An electronics case of up to 150 g is held on the 30 mm aluminium tube of a prosthetic leg, and this piece is the removable half of its grip. The fixed half ends 0.5 mm short of the tube's centreline, is 10 mm high, and has two M3 threads facing the cap, 20 mm either side of the tube's axis. Heel strikes shake the case along the tube with about 15 N, its height has to be adjustable, sweat and rain may reach it, and 12 are needed a year.

Friction has to hold 15 N. Two M3 screws drawn up to only 100 N each press both halves on the tube with 200 N, and at a friction of 0.2 they hold 2 x 0.2 x 200 = 80 N. That is well within what PA12 bears, and the nylon does not scratch the tube's finish, so the case can be slid and clamped again. Sintering suits a dozen a year, and dyed nylon does not rust.

The cap is a half ring with 4 mm of wall round the tube and an ear on each side, 10 mm high like its partner. It also stops 0.5 mm short of the centreline. The 1 mm gap between the halves ensures that the screws close on the tube and not on each other's faces.

The ears are 6 mm thick with 3.4 mm holes. A 6 mm clearance is cut into the ring's flanks there, so that the screw heads sit flat on the ears close to the tube.

The model, in CadQuery:

```python
"""Saddle cap."""

import cadquery as cq

SIDES = (-1, 1)
PYLON_D = 30
SADDLE_Z = (-121.5, -111.5)
SADDLE_D = 38
SADDLE_EAR = 20
SADDLE_GAP = 1

SADDLE_SCREWS = [(side * SADDLE_EAR, 0) for side in SIDES]

height = SADDLE_Z[1] - SADDLE_Z[0]
base = cq.Workplane("XY", origin=(0, 0, SADDLE_Z[0]))
seat = cq.Workplane("XZ", origin=(0, -6.5, sum(SADDLE_Z) / 2))

ears = (
    base.rect(2 * SADDLE_EAR + 8, 13)
    .extrude(height)
    .edges("|Z")
    .fillet(1.5)
)
bore = base.circle(PYLON_D / 2).extrude(height)
other_half = (
    cq.Workplane("XY", origin=(0, -SADDLE_GAP / 2, SADDLE_Z[0]))
    .box(2 * SADDLE_EAR + 20, SADDLE_D, height, centered=(True, False, False))
)

half = (
    base.circle(SADDLE_D / 2)
    .extrude(height)
    .union(ears)
    .cut(bore)
    .cut(other_half)
    .cut(seat.pushPoints(SADDLE_SCREWS).circle(1.7).extrude(15, both=True))
    .cut(seat.pushPoints(SADDLE_SCREWS).circle(3).extrude(20))
)

result = half
```
